- Catches the free edge of a cabinet door when someone leans on its corner, with 150 N.
- Datum: inner rear edge of the frame stile. Measure outward, toward the cabinet's side, and back.
- The stile is pine, 22 thick. The cabinet's side is 32 outward.
- The shut door's rear face is level with the datum, and its edge is 2.8 inward. In normal use it is pushed back 3 mm, which must stay free even if the door is somewhat bowed.
- A loose glass shelf has its front edge 25.5 back and its corner 28 outward. It should not slide forward into the door's path.
- Free length, between a latch block and a case board: 630 mm.
- Indoors. Two per cabinet, 120 yearly.

One strip can do both jobs if it reaches under the door on one side and in front of the shelf on the other. I make it of pine, 42 wide, 22 thick and 628 long. It runs from 12 mm inside the datum to 30 mm outside, which leaves 2 mm to the cabinet's side and 3.5 mm to the shelf.

The part behind the door is rebated 8 mm, so a normal 3 mm push has 5 mm to spare for a bowed door. The door's edge laps it by 9 mm. The remaining 14 mm bends across the grain: 150 N at 7.4 mm, spread over 50 mm of length, gives 0.7 MPa.

The push tries to peel the strip off, so it is glued over 30 mm of width. Three countersunk 3.5 x 35 screws from the rear clamp it, with 13 mm in the stile, and stay 9 mm short of its face.

CAD program (CadQuery, mm):

```python
"""Door stop. Origin: on the inner rear edge of the frame stile."""

import cadquery as cq

HEIGHT = 1480
STOCK = 22  # thickness of face frame and door
FRAME_W = 50
OPEN_H = HEIGHT - 2 * FRAME_W
STOP_SCREW = (3.5, 35)
CLEAR = {3: 3.4, 3.5: 3.9}
MOUNT_L = 120
STOP_GAP = 8
STOP_W, STOP_T, STOP_L, STOP_LAP = 42, STOCK, (OPEN_H - MOUNT_L) / 2 - 2, 12
STOP_HOLE_X = 15
STOP_HOLES = (-270, 0, 270)

rebate = cq.Workplane("XY", origin=(-STOP_LAP, 0, 0)).box(
    STOP_LAP, STOP_GAP, STOP_L, centered=(False, False, True)
)

stop = (
    cq.Workplane("XY", origin=(-STOP_LAP, 0, 0))
    .box(STOP_W, STOP_T, STOP_L, centered=(False, False, True))
    .cut(rebate)
    .copyWorkplane(cq.Workplane("ZX", origin=(0, STOP_T, 0)))
    .pushPoints([(z, STOP_HOLE_X) for z in STOP_HOLES])
    .cskHole(CLEAR[STOP_SCREW[0]], 2 * STOP_SCREW[0], 90)
)

result = stop
```
